Carries one drive wheel of a small outdoor robot and brings it the motor's torque. Two per robot, 40 a year, dry weather. Positions are along the axis from the outer face of the outer bearing, positive toward the wheel.
- Two ball bearings, bore 8, inner ring 12.5 outside, each 7 wide. Their far faces are at 0 and −23. The rings are bonded on.
- Jaw coupling, bore 8, entered from −25.5; the bore is 8 deep and the elastomer lies behind it. An M4 set screw bears at −29.5.
- Wheel hub, bore 8, from +2 to +18, with a 3 mm cross pin at +8.
- Endwise movement under 0.5 mm.
- Torque 1.2 N m; radial load 235 N at +17 when the robot lands on one wheel.

All three neighbours have an 8 mm bore, so the shaft is one slip-fit diameter, 7.98 mm, and everything slides on. It is turned from 303 stainless, which cuts cleanly and needs no coating that would spoil the fit.

An 11 mm collar, 2 mm long, stands between outer bearing and hub. It is smaller than the 12.5 mm inner ring, so it never rubs on the seal. At the other end a circlip groove, 7.6 x 0.9 mm, allows no more than 0.3 mm of play, even if the rings' bond gives way.

The shaft enters the coupling by 7.5 mm and stops short of the elastomer. A flat there, 7.5 mm across, takes the set screw, so its burr can't jam the coupling on.

The cross hole is the weakest section: 235 N x 9 mm / 18 mm³ = 118 MPa, against about 240 MPa yield. At the outer bearing's middle the full section sees 97 MPa.

The part in CadQuery (millimetres):

```python
"""Axle. z runs toward the wheel from the end in the coupling; the outer bearing's outer face, the brief's 0, is at z = 33.

Names that end in _Y are measured from the robot's middle.
"""

import cadquery as cq

LEAD_IN = 0.5  # chamfer on the shaft's ends
TRACK = 306
WHEEL_SEAT = -3
HUB_L = 12
HUB_Y = TRACK / 2 + WHEEL_SEAT - HUB_L
AXLE_D, AXLE_SLIP_D, AXLE_FLAT, COLLAR_D, COLLAR_L = 8, 7.98, 7.5, 11, 2  # slides into bearings, hub and coupling
PIN_D = 3
BEARING_FLANGE = 1.5
BLOCK_T = 20
OUTER_BEARING_Y = HUB_Y - COLLAR_L
BLOCK_Y = OUTER_BEARING_Y - BEARING_FLANGE - BLOCK_T
INNER_BEARING_Y = BLOCK_Y - BEARING_FLANGE
END_PLAY = 0.2
GROOVE_D = 7.6
GROOVE_W = 0.9
COUPLING_L = 25
COUPLING_HUB = 8
SHAFT_IN, COUPLING_GAP = COUPLING_HUB - 0.5, 2.5  # each shaft ends short of the spider; the coupling from the inner bearing
COUPLING_Y = INNER_BEARING_Y - COUPLING_GAP - COUPLING_L
AXLE_Y, AXLE_L = COUPLING_Y + COUPLING_L - SHAFT_IN, 50
PIN_Z = HUB_Y + HUB_L / 2 - AXLE_Y
GROOVE_Z = INNER_BEARING_Y - END_PLAY - GROOVE_W - AXLE_Y
COLLAR_Z = OUTER_BEARING_Y - AXLE_Y


def axle_outline():
    """Half the axle's section as (radius, z): one slip-fit diameter, with a circlip groove and a collar."""
    slip, collar, groove = AXLE_SLIP_D / 2, COLLAR_D / 2, GROOVE_D / 2
    return [(slip - LEAD_IN, 0), (slip, LEAD_IN), (slip, GROOVE_Z), (groove, GROOVE_Z), (groove, GROOVE_Z + GROOVE_W), (slip, GROOVE_Z + GROOVE_W),
            (slip, COLLAR_Z), (collar, COLLAR_Z), (collar, COLLAR_Z + COLLAR_L), (slip, COLLAR_Z + COLLAR_L), (slip, AXLE_L - LEAD_IN), (slip - LEAD_IN, AXLE_L)]


axle = (
    cq.Workplane("XZ")
    .polyline([(0, 0), *axle_outline(), (0, AXLE_L)])
    .close()
    .revolve(360, (0, 0), (0, 1))
)

# for the coupling's set screw
flat = cq.Workplane("XY", origin=(0, AXLE_FLAT - AXLE_D / 2, 0)).box(AXLE_D, 2, SHAFT_IN, centered=(True, False, False))
pin_hole = cq.Workplane("XZ", origin=(0, 0, PIN_Z)).circle(PIN_D / 2).extrude(AXLE_D, both=True)

result = axle.cut(flat).cut(pin_hole)
```
